We need a coupling that passes steering torque from a servo to a shaft without loading the servo sideways or endways. Measure from the face of the servo's 26 mm steel horn. The horn has six M2.5 threads, 4.5 mm deep, on a 22 mm circle, at 45, 90 and 135 degrees to each side of the cross pin's line, and a 10 mm boss that stands 2 mm proud. The shaft, 9.98 mm across, ends 2.5 mm above the face and carries a 4 mm cross pin, 24 mm long, centred at 6.5 mm. A fixed bearing housing starts at 10 mm. Peak torque is 10 N m in both directions, play should be small, and the servo must drop away downward for service. Yearly need: three.

A slot that is open at the top meets every demand: the cross pin drops in, turns with it, and lifts out when the servo is lowered. I turn a 30 mm disc from 6061-T6, ream its 10 mm bore in the same chucking, and mill the slot afterwards. The one bore centres the disc on both the horn's boss and the shaft. With only 0.02 mm of play on the shaft it would pass any offset on to the servo as side load, so the servo's bracket screws are tightened only once the disc is on the shaft; their 4.5 mm holes let the M4 screws shift 0.25 mm each way.

The disc is 9.5 mm high, which leaves 0.5 mm under the housing. Its slot is 4.05 mm wide, so the pin has 0.05 mm of play, and 5.5 mm deep, so the pin clears its floor by 0.5 mm and no end load reaches the servo.

At 10 N m each half of the pin presses with 10,000 / (2 × 8.5) = 590 N on about 7 mm of wall. A round pin meets a flat wall on a line, where the pressure peaks near 880 MPa, and 6061-T6 starts to yield there at about 460 MPa. So the wall beds in: at its yield strength of 276 MPa it carries the load on a strip 590 / (7 × 276) = 0.3 mm wide, which is a dent 0.3² / (8 × 2) = 0.006 mm deep. Aluminium is enough, but with both walls bedded in the play grows from 0.05 to about 0.06 mm. The six screw heads sink 3 mm into counterbores beside the slot, clear of the housing.

The model, in CadQuery:

```python
"""Coupling. Its slot takes the shaft's cross pin; its bore centres it on the shaft and on the boss of the servo's horn."""

import math
import cadquery as cq

CLEAR = {2: 2.2, 2.5: 2.7, 3: 3.4, 4: 4.5, 5: 5.5, 6: 6.6}
LEAD_IN = 0.4
DOWEL_D = 4
STEER_BEARING = (10, 26, 8)  # the shaft's 6000 bearing: bore, outside, width; the coupling's bore is the same 10 mm
MOTOR_PCD = 22
COUPLING_D, COUPLING_H, COUPLING_SLOT, COUPLING_SINK = 30, 9.5, (DOWEL_D + 0.05, 5.5), (4.8, 3)  # slot and counterbores: width, depth


def polar(r, angle):
    return r * math.cos(math.radians(angle)), r * math.sin(math.radians(angle))


HORN_SPOTS = [polar(MOTOR_PCD / 2, side * angle) for side in (-1, 1) for angle in (45, 90, 135)]

wide, deep = COUPLING_SLOT
coupling = (
    cq.Workplane("XY")
    .circle(COUPLING_D / 2)
    .circle(STEER_BEARING[0] / 2)
    .extrude(COUPLING_H)
    # The lead-in chamfer of the bore.
    .faces(">Z")
    .edges(cq.selectors.RadiusNthSelector(0))
    .chamfer(LEAD_IN)
    .faces(">Z")
    .workplane(origin=(0, 0, COUPLING_H))
    .pushPoints(HORN_SPOTS)
    .cboreHole(CLEAR[2.5], *COUPLING_SINK)
    .faces(">Z")
    .workplane(origin=(0, 0, COUPLING_H))
    .rect(2 * COUPLING_D, wide)
    .cutBlind(-deep)
)

result = coupling
```
